Each front caster of the mower needs an axle for its roller. The datum is the middle of the fork, with distances along the axle.

The fork's two cheeks end outside at 19.5 mm to each side and have 8.1 mm holes; the gap between them is about 32.3 mm. Two 608 bearings with 8 mm bores carry the roller, centred 8.5 mm to each side, and a loose spacer lies between each bearing and its cheek. The axle doesn't need to turn, but it must not work its way out, and a repairer must be able to remove it.

A caster normally carries 11 N. Allow 150 N for a kerb. It runs 35 mm above the ground in wet grass and sand, and nobody will oil it. We need 40,000 a year.

A plain pin with a head at one end and a clip at the other does this, and the clip comes off for repair. Cold heading forms it from wire almost without waste, and stainless 304 heads well and stands wet grass.

The shank is 7.96 mm, which slides through the 8 mm bearings and the 8.1 mm cheeks. On a kerb each bearing passes on 75 N, 9.3 mm from the middle of its cheek: 698 N·mm on a section modulus of 49.5 mm³ is 14 MPa. The bearings, not strength, set the diameter.

The head is 13 mm across and 2.5 mm thick. It takes less than one diameter of wire, so a single blow forms it.

A groove, 7 mm across and 0.95 mm wide, takes a standard E-clip. It starts 19.6 mm from the middle, 0.1 mm outside the cheek, so it sees no bending. It is rolled, not cut.

The part in CadQuery (millimetres):

```python
"""Caster axle."""

import cadquery as cq

STEM_D = 8
FORK_HALF = 19.5

PIN_R, CLIP_GROOVE, AXLE_CLIP = STEM_D / 2 - 0.02, (7, 0.95), FORK_HALF + 0.1  # groove of DIN 6799
AXLE_PROFILE = [(0, -FORK_HALF - 2.5), (6, -FORK_HALF - 2.5), (6.5, -FORK_HALF - 2), (6.5, -FORK_HALF), (PIN_R, -FORK_HALF), (PIN_R, AXLE_CLIP + 2.5), (PIN_R - 0.5, AXLE_CLIP + 3), (0, AXLE_CLIP + 3)]


def turned(*points):
    """Half a section (radius, height), revolved about z."""
    return cq.Workplane("XZ").polyline(points).close().revolve(360, (0, 0), (0, 1))


def tube(inner, outer, z0, z1):
    return cq.Workplane("XY", origin=(0, 0, z0)).circle(outer / 2).circle(inner / 2).extrude(z1 - z0)


result = turned(*AXLE_PROFILE).cut(tube(CLIP_GROOVE[0], STEM_D + 1, AXLE_CLIP, AXLE_CLIP + CLIP_GROOVE[1]))
```
